A 12 kg indoor robot drives on two wheels that need grip on tile, vinyl and short carpet. The wheel body is glass-filled nylon, 25 mm wide, with a rim that is 80 mm across at its edges and 80.8 mm in the middle. The axle runs 45 mm above the floor. Each wheel carries 26 N at rest. To push the robot's casters over an 8 mm sill it must pass on about 18 N of thrust, while its own load rises to some 32 N, so friction of 0.57 is needed; to climb the sill itself from rest, the wheel needs 0.69. The tyre must not leave marks or work loose, and the wheel turns in a floor opening 30 mm wide. Production is 8,000 a year, with moulds that open one way only.

A separate stretched tyre could creep on the rim under 18 N of thrust, so this one is moulded straight onto the wheel body. Thermoplastic polyurethane suits that: it grips, wears slowly and runs in an ordinary moulding press. The rim is smooth and round, so its ridge keeps the tyre from sliding off sideways but only the bond surely keeps it from turning. The polyurethane must therefore be a grade made to bond to glass-filled nylon; an ordinary one may let go. The thrust loads the bond with only about 0.003 N/mm², but the bond must be tested on moulded wheels.

The outside is 90 mm in the middle and 0.6 mm less at the edges, which are rounded to 1 mm. At 25 mm it is as wide as the rim and leaves 2.5 mm each side in the floor opening. The material is 4.6 mm thick over the rim's ridge.

The tread has 24 notches on each side, about 1.7 mm deep, 4 mm wide at the sides and 3.6 mm at their inner ends, to give the tyre edges that catch on a sill. They run in from the sides and stop 1.5 mm short of the middle, so both mould halves pull straight off. The two rows are offset by half a pitch, so the notches of the two rows reach the floor in turn.

Whether 0.69 is reached on a dusty floor must be tested.

CAD program (CadQuery, mm):

```python
"""Tyre."""

import cadquery as cq

DRAFT = 1
WHEEL_D = 90
WHEEL_W = 25
RIM_D = 80
TREADS = 24

r, rim, w = WHEEL_D / 2, RIM_D / 2, WHEEL_W / 2

tyre = (
    cq.Workplane("XZ")
    .polyline([(rim, -w), (r - 0.3, -w), (r, 0), (r - 0.3, w), (rim, w), (rim + 0.4, 0)])
    .close()
    .revolve(360, (0, 0, 0), (0, 1, 0))
    .faces("|Z")
    .edges(cq.selectors.RadiusNthSelector(-1))
    .fillet(1)
)

# Tread grooves narrow as they run in from each side, staggered by half a pitch
grooves = (
    cq.Workplane("XY", origin=(0, 0, -w))
    .polarArray(r, 360 / TREADS / 4, 360, TREADS)
    .rect(4, 4)
    .extrude(w - 1.5, taper=DRAFT)
)

result = tyre.cut(grooves).cut(grooves.rotate((0, 0, 0), (1, 0, 0), 180))
```
